Design the fixed pin on which a filter disc turns, inside a flat housing. All depths are measured from the housing's inner face.

- The face has a locating recess 10.5 mm across and 0.6 mm deep, with an M3 clearance hole through the remaining 2.4 mm. An M3 × 8 button head screw holds the pin from outside, set with thread lock so that undoing the nut or the cover's screw doesn't loosen it.
- Two 688 bearings (8 × 16 × 5 mm) sit between 2.2 and 12.2 mm. Only their inner rings, 10.6 mm outside, may be touched.
- A knurled nut, M8 × 0.75 and 3.4 mm high, clamps the inner rings from the open side.
- The housing's cover lies at 16 mm and is held to the pin by an M3 × 8 countersunk screw.

The disc weighs about 0.2 kg and a drive roller pushes on its rim with 5 N. Staff take disc and bearings off by hand to change filters, so the fit has to allow that for years without rust. We build five a year.

Everything here is round and on one axis, so the pin is turned. Seat, shoulder, collar and nut thread come from one chucking and run true to each other. Stainless 303 cuts well and doesn't rust where bearings slide on and off.

The collar is 10.4 mm across: it enters the 10.5 mm recess and touches only the bearing's inner ring. It is 2.8 mm long, 0.6 mm in the recess and 2.2 mm to the first bearing.

The seat is 7.99 mm, 0.01 mm under the bearings' bore, so they slide off by hand. The M8 × 0.75 thread takes the last 3.3 mm. A relief, 6.9 mm across and 1.5 mm wide, lets the thread end cleanly and the nut reach the bearing. About 2.9 mm of thread engages, nearly four turns.

The total length is 16.6 mm, which ends at the cover. A 2.5 mm hole runs right through and is tapped M3 for 7.5 mm from each end.

The part in build123d (millimetres):

```python
"""Axle. z runs from the housing's open rim toward its inner face, which lies at z = 19: a depth in the brief is 19 - z."""

from build123d import *

M3 = (3, 0.5)
SHEET_T = 3.04
EDGE_BREAK = 0.4
CASE_H = 22
CASE_FLOOR = 3
CEILING = CASE_H - CASE_FLOOR
BEARING_BORE = 8
BEARING_W = 5
BEARING_Z = 6.8
BEARING_TOP = BEARING_Z + 2 * BEARING_W
AXLE_COLLAR_D, AXLE_REGISTER, AXLE_TAP, AXLE_PLAY = 10.4, 0.6, 7.5, 0.01  # the bearings slide off by hand
RELIEF_D, RELIEF_W, RELIEF_Z = 6.9, 1.5, 6.3  # where the axle's thread ends
OVER = Rot(180, 0, 0)


def half_section(*points):
    """The half section, as (radius, z), of a round piece."""
    with BuildSketch(Plane.XZ) as section:
        Polygon(*points, align=None)
    return section.sketch


def axle_profile():
    seat, collar, relief, top, lead = (BEARING_BORE - AXLE_PLAY) / 2, AXLE_COLLAR_D / 2, RELIEF_D / 2, CEILING + AXLE_REGISTER, EDGE_BREAK
    return [(0, SHEET_T), (seat - lead, SHEET_T), (seat, SHEET_T + lead), (seat, RELIEF_Z), (relief, RELIEF_Z), (relief, RELIEF_Z + RELIEF_W), (seat, RELIEF_Z + RELIEF_W),
            (seat, BEARING_TOP), (collar, BEARING_TOP), (collar, top - lead / 2), (collar - lead / 2, top), (0, top)]


with BuildPart() as axle:
    revolve(half_section(*axle_profile()), Axis.Z)
    with Locations((0, 0, CEILING + AXLE_REGISTER), Pos(0, 0, SHEET_T) * OVER):
        Hole(M3[0] / 2, AXLE_TAP)
    Hole((M3[0] - M3[1]) / 2)

result = axle.part
```
